This is the underside of a push-together toy rover, 100,000 a year; it carries a gear unit, a cover that a fingernail must prise off, and the nose. From the nose joint (x, back), centreline (y) and floor (z), it takes 2.0 mm pegs, 2.8 mm long: four from the cover, down from z 8.6 at x 13, y ±11.8 and x 23.5, y ±10.4, and two from the nose, entering at x 0, y ±9.5, z 7.9 and pulled with 5 N each. The gear unit, 11.8 mm wide, goes in from above on a 3.0 x 2.6 mm stud, 2.6 mm long below z 8.2 at x 6.6, y 1.1; it overhangs x 0 above z 8.2, dips to z 0.45 behind x 18, and has a 1.5 mm axle at x 32.3, z 7.3, in 4.1 mm tubes to y ±10.5, while the cover's edge falls from z 10.9 at x 5.9 to 9.3 behind. Ahead of x 5.9 the cover's sides reach down to z 2.9, outside y ±15.7.

Everything but the nose arrives from above, so the belly is an open tub, injection moulded in ABS with 1.1 mm walls. The gear unit hangs lower than any floor could, so the floor has a 12.2 mm wide opening behind, with a slot to either side for the tubes. The front wall is notched for the unit's overhang, and 2.1 mm slots, open upward, let the axle drop in without touching.

The peg sockets are 2.1 mm holes with three crush ribs that stand on 1.85 mm. A plain hole that tight would stretch its boss by 7.5% and split it. The ribs yield instead, and I estimate that they hold a nose peg with 16 N, against the 5 N asked. The gear unit's stud gets an oblong pocket with a rib on each wall.

Two notches in the rim, 10 mm long and 1.0 to 1.5 mm deep, let a fingernail under the cover. They lie at x 12 to 22, where the side wall is whole and no wheel is in the finger's way. Behind the axle they wouldn't bear prising: the floor's opening runs out through the rear wall, so each corner there hangs on a strip 1.1 mm wide and 1.35 mm high under the axle's slot. About 4 N on a notch 3.7 mm behind that strip would break the ABS at 40 MPa, while a single cover peg holds with about 16 N. The notches are 10 mm long because the cover's edge is flush with the wall, so the nail itself has to fit in. A nail there lifts both pegs of its side at once, against about 32 N; whether it can must be tried on the first mouldings. A round lobe under either side, 0.5 mm clear of the ground, is styling.

The model, in build123d:

```python
"""Belly."""

from functools import cache
from math import radians, tan
from build123d import *

WALL = 1.0
DRAFT = 1.0
LEAN = tan(radians(DRAFT))
LEAD_IN = 0.3
PEG_D, PEG_LENGTH = 2.0, 2.8  # body pegs
CRUSH, RIB_ROOM = 0.15, 0.1  # a peg's interference on the ribs of its socket and its play between them, on the diameter
RIB_LAND = 0.05  # taken off a rib's crest. A rib yields at about 9 N a millimetre, which keeps the boss under 20 MPa
SOCKET_D = 4.0
FAR = 60  # reach of cutting bodies
WHEEL_D = 14.6
WHEEL_OUTSIDE = 25  # from the middle to the rim's face
AXLE_D = 1.5
AXLE_ROOM = 0.6
AXLE_Z = WHEEL_D / 2
REAR_X = 32.3
NOSE_RIM = 7.9
PLUG_Y = 9.5
COVER_END, WAIST_Z = 39.6, 13.5  # the sides are widest at the waist
SKIRT = [(5.9, 10.9), (COVER_END, 9.3)]  # lower edge
COVER_PEGS = [(13, 11.8), (23.5, 10.4)]
COVER_PEG_Z = 8.6
BELLY_PLAN = [(6.1, 17.35), (18, 16.7), (31, 14.9)]  # at the rim
BELLY_WALL, BELLY_FLOOR, BELLY_CREASE, BELLY_TUCK = 1.1, 3.8, 5.2, 0.65
BELLY_FRONT_Y, BELLY_REAR_Y, BELLY_REAR_FLOOR = 15.4, 12, 4.9
LOBE_X, LOBE_R, LOBE_CLEARANCE = 12.9, 10.2, 0.5
BELLY_HEEL = [(23.4, BELLY_FLOOR), (25.6, 2.2), (27.1, 2.2), (31.1, 6.2)]
BELLY_STERN = [(37, BELLY_REAR_FLOOR), (39.3, 8.6)]
NAIL_X, NAIL_DEPTH = (12, 22), 1  # notches in the rim, to prise the cover off where the side wall is whole; the depth is at their rear end
MODULE = 0.4
PINION_TEETH = 9
WHEEL_TEETH = 26
LAST_TEETH = 10
OUTPUT_TEETH = 27
STAGE, LAST_STAGE = MODULE * (PINION_TEETH + WHEEL_TEETH) / 2, MODULE * (LAST_TEETH + OUTPUT_TEETH) / 2
THIRD_WAY = 127
SECOND_WAY = 200
OUTPUT_AT = Vector(REAR_X, AXLE_Z)
THIRD_AT = OUTPUT_AT + Vector(LAST_STAGE, 0).rotate(Axis.Z, THIRD_WAY)
SECOND_AT = THIRD_AT + Vector(STAGE, 0).rotate(Axis.Z, SECOND_WAY)
SPLIT_Y, CASE_DEPTH, LID_DEPTH = 2.4, 8.3, 3.5
CASE_UNDER = 8.2
TUBE_D = 4.2
STUD_X, STUD = 6.6, (3, 2.6, 2.6)


def figure(plane, points, radius=0):
    """A polygon on a plane, with rounded corners if a radius is given."""
    with BuildSketch(plane) as sketch:
        Polygon(*points, align=None)
        if radius:
            fillet(sketch.vertices(), radius)
    return sketch.sketch


def level(z):
    return Plane.XY.offset(z)


def across(points, y0=-FAR, y1=FAR):
    """A side outline, extruded from y0 to y1."""
    with BuildPart() as part:
        extrude(figure(Plane.XZ.offset(-y0), points), y1 - y0, dir=(0, 1, 0))
    return part.part


def block(xs, ys, root, tip, draft=DRAFT):
    """A block that has these sizes at the height of its root and narrows toward its tip."""
    (x0, x1), (y0, y1), less = sorted(xs), sorted(ys), abs(tip - root) * tan(radians(draft))
    with BuildPart() as part:
        loft([figure(level(z), [(x0 + s, y0 + s), (x1 - s, y0 + s), (x1 - s, y1 - s), (x0 + s, y1 - s)]) for z, s in ((root, 0), (tip, less))], ruled=True)
    return part.part


def about(middle, size):
    return middle - size / 2, middle + size / 2


def turned(profile, at=(0, 0)):
    """A profile (radius, height), revolved about an upright axis."""
    with BuildPart() as part:
        revolve(figure(Plane(origin=(*at[:2], 0), x_dir=(1, 0, 0), z_dir=(0, -1, 0)), profile), Axis((*at[:2], 0), (0, 0, 1)))
    return part.part


def post(at, d, tip, root, draft=DRAFT):
    """A round post with diameter d at its tip, which widens toward its root."""
    return turned([(0, tip), (d / 2, tip), (d / 2 + abs(root - tip) * tan(radians(draft)), root), (0, root)], at)


def bore(at, d, mouth, floor, lead=0.2):
    """A straight hole with a lead-in."""
    inward = lead if floor > mouth else -lead
    return turned([(0, mouth), (d / 2 + lead, mouth), (d / 2, mouth + inward), (d / 2, floor), (0, floor)], at)


def rib(mouth, floor):
    """A crush rib with its crest on the z axis and its root toward +x. It rises from the mouth of its hole."""
    inward = 2 * LEAD_IN if floor > mouth else -2 * LEAD_IN
    with BuildPart() as part:
        loft([figure(level(z), [(back, 0), (1, (back - 1) * tan(radians(30))), (1, (1 - back) * tan(radians(30)))]) for z, back in ((mouth, LEAD_IN), (mouth + inward, 0), (floor, 0))], ruled=True)
    return part.part


def socket(at, d, mouth, floor):
    """A hole for a round peg of that diameter. Three crush ribs take up the scatter of the sizes, so the boss doesn't split."""
    with BuildPart() as part:
        add(bore(at, d + RIB_ROOM, mouth, floor))
        with Locations(at), PolarLocations((d - CRUSH) / 2 - RIB_LAND, 3):
            add(rib(mouth, floor), mode=Mode.SUBTRACT)
        add(post(at, d - CRUSH, floor, mouth, 0))  # the ribs' lands lie on one diameter, which a plug gauge checks
    return part.part


def tab_socket(at, size, mouth, floor):
    """A pocket for an oblong tab of that size, with a crush rib on each wall."""
    with BuildPart() as part:
        add(block(about(at[0], size[0] + RIB_ROOM), about(at[1], size[1] + RIB_ROOM), mouth, floor, 0))
        for width, start in zip(size, (0, 90)):
            with Locations(at), PolarLocations((width - CRUSH) / 2 - 2 * RIB_LAND, 2, start):
                add(rib(mouth, floor), mode=Mode.SUBTRACT)
        add(block(about(at[0], size[0] - CRUSH), about(at[1], size[1] - CRUSH), mouth, floor, 0))
    return part.part


def lengthwise(y, z):
    """Lays a shape that was built along z along x."""
    return Plane(origin=(0, y, z), x_dir=(0, 1, 0), z_dir=(1, 0, 0))


def crosswise(x, z):
    """Lays a shape that was built along z across the rover, its z toward -y."""
    return Plane(origin=(x, 0, z), x_dir=(1, 0, 0), z_dir=(0, -1, 0))


def pairs(places):
    return [(x, side * y) for x, y in places for side in (-1, 1)]


def axle_way(x, d):
    return crosswise(x, AXLE_Z) * post((0, 0), d, -WHEEL_OUTSIDE, WHEEL_OUTSIDE, 0)


def axle_slot(x, d):
    """A round-bottomed slot, open upward."""
    with BuildPart() as part:
        add(axle_way(x, d))
        add(block(about(x, d), about(0, 2 * WHEEL_OUTSIDE), AXLE_Z, WAIST_Z, -DRAFT))
    return part.part


def skirt_z(x):
    (x0, z0), (x1, z1) = SKIRT
    return z0 + (z1 - z0) * (x - x0) / (x1 - x0)


def boat(z, side, less=0.0):
    """A plan with a square bow and stern, and arcs for sides."""
    with BuildSketch(level(z)) as sketch:
        with BuildLine():
            for hand in (-1, 1):
                ThreePointArc(*[(x, hand * (y - less)) for x, y in side])
            for x, y in (side[0], side[-1]):
                Line((x, less - y), (x, y - less))
        make_face()
    return sketch.sketch


def under_skirt():
    return across([(-1, 0), (FAR, 0), (FAR, skirt_z(FAR)), (-1, skirt_z(-1))])


@cache
def tub(wall=0.0):
    """The belly without its lobes; with a wall, the room inside it."""
    rim, top = SKIRT[0][1], SKIRT[0][1] + 1
    bow = BELLY_PLAN[0][0]
    ends = lambda z: [(x + (wall + (rim - z) * LEAN) * way, y) for (x, y), way in zip(BELLY_PLAN, (1, 0, -1))]
    with BuildPart() as part:
        loft([boat(z, ends(z), wall + tuck) for z, tuck in ((0, BELLY_TUCK + 0.15), (BELLY_CREASE, BELLY_TUCK), (top, -0.1))], ruled=True)
        add(block((wall - (top - NOSE_RIM) * LEAN, bow + 2 * WALL), about(0, 2 * (BELLY_FRONT_Y - wall)), top, BELLY_FLOOR + wall))
        (x0, z0), (x1, z1) = BELLY_HEEL[-2:]
        heel = [(x - 1.35 * wall, z) for x, z in ((x0, z0), (x1 + (x1 - x0) * 2, z1 + (z1 - z0) * 2))]
        add(across([(x0 - 1.35 * wall, -1), *heel, (FAR, heel[1][1]), (FAR, -1)]), mode=Mode.SUBTRACT)
        with BuildPart(mode=Mode.ADD):
            add(block((BELLY_HEEL[1][0], COVER_END - wall), about(0, 2 * (BELLY_REAR_Y - wall)), top, BELLY_REAR_FLOOR + wall))
            (x0, z0), (x1, z1) = BELLY_STERN
            add(across([(x0 - 1.2 * wall, z0), (x0 - 1.2 * wall, 0), (FAR, 0), (FAR, top + 1), (x0 - 1.2 * wall + (x1 - x0) * (top + 1 - z0) / (z1 - z0), top + 1)]), mode=Mode.SUBTRACT)
        if wall:
            split(bisect_by=level(BELLY_FLOOR + wall))
    return part.part


def case_opening():
    """The hole in the belly's floor for the housing of the output gear and its axle tubes."""
    with BuildPart() as part:
        add(block((SECOND_AT.X - 3.5, FAR), about(0, CASE_DEPTH + LID_DEPTH + 0.4), 0, WAIST_Z, -DRAFT))
        add(block(about(REAR_X, TUBE_D - 0.4), about(0, 2 * (BELLY_REAR_Y - BELLY_WALL) - 0.4), 0, WAIST_Z, -0.6))
    return part.part


def case_notch():
    """The notch in the belly's front wall for the motor's end."""
    return block((-1, BELLY_WALL + 0.5), about(0, CASE_DEPTH + LID_DEPTH + 0.4), CASE_UNDER - 0.2, WAIST_Z, -DRAFT)


def nail_notches():
    return block(NAIL_X, about(0, FAR), skirt_z(NAIL_X[1]) - NAIL_DEPTH, WAIST_Z, -DRAFT)


with BuildPart() as underside:
    with BuildSketch(Plane.XZ):
        Polygon((-1, -1), (FAR, -1), (FAR, BELLY_HEEL[1][1]), *BELLY_HEEL[1::-1], (-1, BELLY_FLOOR), align=None)
        with Locations((LOBE_X, LOBE_CLEARANCE + LOBE_R)):
            Circle(LOBE_R, mode=Mode.SUBTRACT)
    extrude(amount=FAR, both=True)
    span = [(x + reach, y) for (x, y), reach in zip(BELLY_PLAN, (-0.5, 0, 0.5))]
    loft([boat(-0.5, span, BELLY_TUCK + BELLY_WALL), boat(BELLY_FLOOR, span, BELLY_TUCK + BELLY_WALL + 0.1)], ruled=True)
with BuildPart() as belly:
    add(tub())
    add(underside.part, mode=Mode.SUBTRACT)
    add(tub(BELLY_WALL), mode=Mode.SUBTRACT)
    floor = BELLY_FLOOR + WALL / 2
    for at in pairs(COVER_PEGS):
        add(post(at, PEG_D + 2 * BELLY_WALL, COVER_PEG_Z, floor))
        add(socket(at, PEG_D, COVER_PEG_Z, COVER_PEG_Z - PEG_LENGTH - 0.4), mode=Mode.SUBTRACT)
    for side in (-1, 1):  # sockets for the nose
        add(block((WALL / 2, PEG_LENGTH + 0.2 + BELLY_WALL), about(side * PLUG_Y, SOCKET_D + 0.3), floor, NOSE_RIM + SOCKET_D / 2))
        add(lengthwise(side * PLUG_Y, NOSE_RIM) * socket((0, 0), PEG_D, -0.05, PEG_LENGTH + 0.2), mode=Mode.SUBTRACT)
    add(block(about(STUD_X, STUD[0] + 2 * BELLY_WALL), about(SPLIT_Y - STUD[1] / 2, STUD[1] + 2 * BELLY_WALL), floor, CASE_UNDER))  # socket for the gear case
    add(tab_socket((STUD_X, SPLIT_Y - STUD[1] / 2), STUD[:2], CASE_UNDER, CASE_UNDER - STUD[2] - 0.3), mode=Mode.SUBTRACT)
    add(case_notch(), mode=Mode.SUBTRACT)
    add(case_opening(), mode=Mode.SUBTRACT)
    add(nail_notches(), mode=Mode.SUBTRACT)
    add(axle_slot(REAR_X, AXLE_D + AXLE_ROOM), mode=Mode.SUBTRACT)
    add(under_skirt(), mode=Mode.INTERSECT)

result = belly.part
```
